A plastic cover on a robot joint has to seal against splashing water, and be opened and closed again in service. It meets a flat sloping rim whose land, measured from its centre, lies between an inner ellipse with half axes of 59.3 and 55.0 mm and an outer one of 63.1 and 58.5 mm; four screws pull the cover down until it stands 2 mm above this land. The seal must not hang over the inner edge, where wires pass, and 9,000 are needed a year.

Four screws in thin plastic cannot press a solid rubber seal evenly round such a rim. Closed-cell foam needs little force and takes up the cover's warp.

The sheet is 3 mm thick, so the 2 mm gap squeezes it by a third. The ring is 3.2 mm wide. Its inner edge stays about 0.3 mm clear of the land's edge, and its outer half axes are 62.9 and 58.5 mm, so it rests on metal all round.

It is die cut flat: a round barrel cut on a slope has an elliptical rim, but that rim is still plane, so no moulded shape is needed. Self-adhesive backing keeps the ring on the housing when the cover comes off.

The model, in FreeCAD:

```python
"""Large gasket."""

import math

import FreeCAD as App
import Part
from FreeCAD import Vector

SLANT = 22  # of the caps' rims
LIP_REBATE = 0.5
GASKET_T = 3
GASKET_W = 3
LARGE_D = 118


def gasket_axes(d):
    """Half axes of the gasket's outer edge."""
    r = d / 2 - LIP_REBATE
    return r / math.cos(math.radians(SLANT)) - 0.2, r


def elliptic_disc(long, short):
    edge = Part.Ellipse(Vector(0, 0, 0), long, short).toShape()
    return Part.Face(Part.Wire([edge])).extrude(Vector(0, 0, GASKET_T))


long, short = gasket_axes(LARGE_D)
outer = elliptic_disc(long, short)
inner = elliptic_disc(long - GASKET_W - 0.2, short - GASKET_W - 0.2)

result = outer.cut(inner)
Part.show(result)
```
